- Covers the horn's opening in the front of a control box, lets the sound out, and gives the box a facing in a second colour.
- Datum: the box's middle plane, x to the right; heights from the floor.
- The box's front is flat. Its left side is at x = -500, and the corner between them has an outer radius of 35. Its underside is at 50.
- The opening is a half circle of radius 143 about x = -232, height 70, on a strip 6 high.
- The horn's mouth is 116 across inside a rim of 124, at x = -232, height 134, behind a foam filter.
- The box's wall has four holes of 4.5, at x = -430 and -10, heights 80 and 215, and can be reached from inside. No screw heads should show.
- A vent begins at x = 173; stay left of it.
- People brush past it. 20 a year.

The horn must be heard through this cover, so the slots are sized on its mouth. Three arcs, 15 wide, with radii of 42, 88 and 135, open 116 cm². The mouth has 106, but it sits higher than the arcs' centre: the outer arc passes above it, and only 32 cm² of slot, 30% of the mouth, lies straight before it. A tone of 1 kHz, whose waves are 340 long, still bends round the 31 of steel between the slots; a shriller one is dulled. So the horn should sound at 1 kHz or lower, and its loudness is still to be measured with filter and cover on. 

Sheet of 2 mm mild steel is laser-cut with the arcs, then rolled round the box's corner with an inside radius of 35, so it lies close on the wall. The return of 60 carries the sheet's edge round to the side face. The front runs to x = 27 and up to 242, which covers the opening's top at 213.

Four studs with flush heads are pressed into 4 mm holes, and their nuts sit inside the box. The edges are broken by hand while the blank is still flat. Powder coat gives it its own colour, which a part welded to the box couldn't have without masking.

CAD program (build123d, mm):

```python
"""Grey panel."""

from functools import cache
from build123d import *

def grid(xs, ys):
    return [(x, y) for x in xs for y in ys]


EDGE_BREAK = 0.4  # on the cut edges that a hand meets
THIN = 2
GAP = 50  # from the floor to the box's underside
BOX_W = 1000
BOX_D = 230
BOX_R = 35
ARC_X, ARC_Z, ARC_RADII, ARC_W, ARC_START = -232, 66, (42, 88, 135), 15, 10
GREY_RIGHT, GREY_TOP, GREY_RETURN = 27, 242, 60
STUDS = grid((-430, -10), (80, 215))  # flush heads
ADD, CUT = Mode.ADD, Mode.SUBTRACT
BASE = (Align.CENTER, Align.CENTER, Align.MIN)
X, Y, Z = Vector(1, 0, 0), Vector(0, 1, 0), Vector(0, 0, 1)


def facing(at, z, x=None):
    """The place at a point, with the piece's z and x along these ways."""
    return Location(Plane(origin=at, z_dir=z, x_dir=x))


def rounds(points, d, z0, z1, mode=ADD, frame=Location()):
    """Cylinders from z0 to z1 at each point of a frame."""
    with Locations(*[frame * Pos(x, y, min(z0, z1)) for x, y in points]):
        Cylinder(d / 2, abs(z1 - z0), align=BASE, mode=mode)


def break_edges(piece, thickness, size, where=lambda edge: True):
    """Chamfers the cut edges on both faces of a plate or a bent sheet, but for its screw holes. Size 0 leaves the piece as cut."""
    edges = [edge for face in piece.faces() if 2 * face.area > thickness * face.outer_wire().length for edge in face.edges()]
    if size:
        chamfer([edge for edge in edges if edges.count(edge) == 1 and not (edge.is_closed and edge.radius < 15) and where(edge)], size)


def bent_section(plane, points, thickness, radius):
    """A sheet's section along its outer face, through square bends that turn left."""
    corners = [Vector(*p) for p in points]
    lefts = [Z.cross(b - a).normalized() * thickness for a, b in zip(corners, corners[1:])]
    inner = [p + a + b for p, a, b in zip(corners, [Vector(), *lefts], [*lefts, Vector()])]
    with BuildSketch(plane) as section:
        Polygon(*corners, *inner[::-1], align=None)
        for bends, r in ((corners[1:-1], radius + thickness), (inner[1:-1], radius)):
            fillet([section.vertices().sort_by_distance(p)[0] for p in bends], r)
    return section.sketch


def arc_slots(plane, centre, arcs):
    """Round-ended slots about a centre: radius, start, sweep, width."""
    with BuildSketch(plane) as slots:
        for radius, start, sweep, width in arcs:
            SlotArc(Edge.make_circle(radius, Plane(origin=centre), start, start + sweep), width)
    return slots.sketch


BOX_FRONT = facing((0, -BOX_D / 2, 0), -Y, X)


@cache
def make_grey_panel(edge=EDGE_BREAK):
    left, front = -BOX_W / 2 - THIN, -BOX_D / 2 - THIN
    arcs = [(r, ARC_START, 180 - 2 * ARC_START, ARC_W) for r in ARC_RADII]
    with BuildPart() as panel:
        extrude(bent_section(Plane.XY.offset(GAP), [(left, front + GREY_RETURN), (left, front), (GREY_RIGHT, front)], THIN, BOX_R), GREY_TOP - GAP, dir=Z)
        extrude(arc_slots(Plane(BOX_FRONT), (ARC_X, ARC_Z), arcs), THIN, dir=-Y, mode=CUT)
        break_edges(panel, THIN, edge)
        rounds(STUDS, 4, 0, THIN, CUT, BOX_FRONT)
    return panel.part


result = make_grey_panel()
```
